Seals the lid of a robot vacuum's dust bin against a fan that builds 7,000 Pa.

- The lid has a rim 3 mm deep that enters the bin. Between rim and bin wall is an even gap of 2.2 mm.
- The bin's plan has corners at (±96.5, 2.2), (±96.5, 34.6) and (±52, 52) mm, with radii of 4, 5 and 10. The rim's outer face runs 4.6 mm inside that line.
- The seal stays on the lid when the user opens the bin by hand.
- It sees fine dust, and now and then a rinse.
- Moulding scatter of a few tenths of a millimetre must not open a leak.
- 300,000 a year.

The gap lies sideways, between rim and wall, so the seal works like a piston ring and the lid needs no clamping force. Foam takes up the moulding scatter and stays soft enough to open by hand.

I cut it as one closed ring from flat sheet. That leaves no joint to leak, and a steel-rule die costs little even for this odd outline.

The band is 3.1 mm wide and is squeezed into 2.2 mm, by 29 %. That leaves travel in both directions if the gap varies. At 2.5 mm thick it lies within the 3 mm rim. Its inner edge follows the rim closely and is glued there, so it leaves with the lid.

CAD program (CadQuery, mm):

```python
"""Bin seal."""

import math
import cadquery as cq

BIN_CORNERS = (100, 2.2, 4), (100, 33.2, 6), (52, 52, 10)
BIN_SLANT = math.atan2(BIN_CORNERS[2][1] - BIN_CORNERS[1][1], BIN_CORNERS[2][0] - BIN_CORNERS[1][0])
BIN_SEAL = (2.5, -1.55, -4.65)  # thickness; its edges inside the bin's plan
LATCH_ROOM = 3.5  # the bin ends so far short of its well, for the lid's latches
BIN_END = BIN_CORNERS[0][0] - LATCH_ROOM
BIN_PLAN_CORNERS = (BIN_END, *BIN_CORNERS[0][1:]), (BIN_END, BIN_CORNERS[1][1] - LATCH_ROOM * math.tan(BIN_SLANT), 5), BIN_CORNERS[2]

thickness, outer, inner = BIN_SEAL


def block(grow):
    """The bin's plan, grown or shrunk all round, as thick as the seal."""
    half = [(x, y) for x, y, r in BIN_PLAN_CORNERS]
    low, middle, high = [max(r + grow, 0.2) for x, y, r in BIN_PLAN_CORNERS]
    return (
        cq.Workplane("XY")
        .polyline(half + [(-x, y) for x, y in reversed(half)])
        .close()
        .offset2D(grow, "intersection")
        .extrude(thickness)
        .edges("|Z").edges(">>Y[1]").fillet(middle)
        .edges("|Z").edges("<Y").fillet(low)
        .edges("|Z").edges(">Y").fillet(high)
    )


result = block(outer).cut(block(inner))
```
